An angle encoder hangs under a steel plate, and its pinion meshes with a ring gear above that plate. Design the piece that holds the encoder.

Take the encoder's axis as origin, with y pointing away from the ring gear's centre. The plate is flat underneath, with two M4 threads at x = ±27, y = 0 and a 24 mm hole round the origin for the shaft. The encoder is 38 mm across, with a 20 mm pilot 3 mm high and three M3 threads, 6 mm deep, on a 30 mm circle, one of them on +y.

The mesh is set at assembly, so the encoder must shift at least 1 mm each way along y. It weighs 100 g and the pinion's load is negligible. Indoor air, some dust. We need 300 a year.

With almost no load, a flat plate is enough: S355, 3 mm thick, laser cut to 70 x 44 mm, then drilled, countersunk and zinc plated. The thickness equals the height of the encoder's pilot, which therefore ends flush with the upper face.

That face lies against the plate above. The three M3 screws sit 15 mm out, partly under solid steel beyond the 24 mm hole, so their heads must not stand up. They are countersunk at 90°.

The two M4 holes are slots, 4.5 mm wide and 7.5 mm long along y. They let the bracket slide 1.75 mm each way on its 4 mm screws to set the mesh, and hold it sideways to 0.25 mm. They don't keep it square: at mid-travel it can turn up to 3.7° before the screws are tight. A turn about the encoder's own axis doesn't change the mesh. The centre hole is 20.3 mm, an easy fit on the pilot: the slots set the position that matters. The 44 mm width covers the encoder's 38 mm body with 3 mm on each side.

The model, in CadQuery:

```python
"""Encoder bracket."""

from math import cos, radians, sin
import cadquery as cq

CLEAR = {3: 3.4, 4: 4.5, 5: 5.5, 6: 6.6}
SUNK = {3: (6.72, 2)}  # ISO 10642: head, key
ENCODER_PCD = 30
BRACKET_L, BRACKET_W, BRACKET_T, BRACKET_R, BRACKET_SPAN, BRACKET_SLOT, BRACKET_HOLE = 70, 44, 3, 4, 54, 7.5, 20.3


def polar(r, angle):
    return (r * cos(radians(angle)), r * sin(radians(angle)))


def circle_of(pcd, count, first=0):
    return [polar(pcd / 2, first + 360 * k / count) for k in range(count)]


ENCODER_SCREWS = circle_of(ENCODER_PCD, 3, 90)

bracket = (
    cq.Workplane("XY")
    .box(BRACKET_L, BRACKET_W, BRACKET_T, centered=(True, True, False))
    .edges("|Z")
    .fillet(BRACKET_R)
    .faces(">Z")
    .workplane(origin=(0, 0, 0))
    .hole(BRACKET_HOLE)
    .rarray(BRACKET_SPAN, 1, 2, 1)  # the slots set the mesh
    .slot2D(BRACKET_SLOT, CLEAR[4], 90)
    .cutThruAll()
    .pushPoints(ENCODER_SCREWS)
    .cskHole(CLEAR[3], SUNK[3][0], 90)
)

result = bracket
```
